In a lift that swings a seated patient upright, a horizontal beam runs between the user's knees and holds the seat arm's pivot. Distances run forward from the pivot axis, which lies at the beam's mid-height.

- In front it is welded to an upright plate whose rear face is at 337 mm.
- Two lugs welded flat on the beam's sides reach back to the pivot. Their inner faces must stand 35 mm apart.
- The arm's end sweeps a 22 mm radius about the pivot and must stay free.
- A strut from the plate is welded on top, with its middle line meeting the beam at 103 mm.
- Two lugs for the lifting actuator are welded below, from 293 to 331 mm. Their pin, 52 mm below mid-height, pushes forward with 4.8 kN.
- Keep within 35 mm of the midplane, as the legs move on both sides.
- With 1,200 N on the seat, the pivot pulls backward with 4.8 kN and down with 1.7 kN.
- 200 a year, for indoor use.

The pivot lugs set the width: a 35 mm square tube puts their inner faces at the right distance with no spacers or machining.

The beam hangs out behind the strut, so I check it there. The downward pull gives 1.7 kN × 103 mm = 175 N m, which over 2,630 mm³ is 67 MPa. The backward pull adds 4.8 kN over 257 mm², another 19 MPa. At the actuator's lugs, 4.8 kN × 52 mm = 250 N m gives up to 95 MPa. A 2 mm wall in S355 has ample margin for this.

The rear end stops 23 mm ahead of the pivot, 1 mm outside the arm's sweep. With the plate at 337 mm, the beam is 314 mm long.

Both ends are cut square on the saw. There are no holes, because plate, lugs and strut are all welded on. The set is then powder-coated together.

The part in OpenSCAD (millimetres):

```openscad
// Seat beam.
//
// x is forward and z up from the beam's mid-height; the pivot axis lies at x = -100, so a distance from the pivot is x + 100.

$fn = 96;

eps = 0.01;

// Rectangular tubes: width, height, wall, corner radius
RAIL_TUBE = [30, 30, 2.5, 4];
SLEEVE_TUBE = [35, 35, 2, 3];
RAIL_X = 257;
RAIL_BACK = RAIL_X - RAIL_TUBE[0] / 2;
SEAT_PIVOT = [-100, 537];
BEAM_PLATE_T = 5;
BEAM_FRONT = RAIL_BACK - BEAM_PLATE_T;
BEAM_REAR = SEAT_PIVOT[0] + 23;

module rounded_rectangle(w, h, r) {
    offset(r = r)
        square([w - 2 * r, h - 2 * r], center = true);
}

// A rectangular tube's cross-section, its width along x.
module tube_face(section) {
    w = section[0];
    h = section[1];
    wall = section[2];
    r = section[3];
    difference() {
        rounded_rectangle(w, h, r);
        rounded_rectangle(w - 2 * wall, h - 2 * wall, r - wall);
    }
}

module seat_beam() {
    translate([BEAM_REAR, 0, 0])
        rotate([90, 0, 90])
            linear_extrude(BEAM_FRONT - BEAM_REAR)
                tube_face(SLEEVE_TUBE);
}

seat_beam();
```
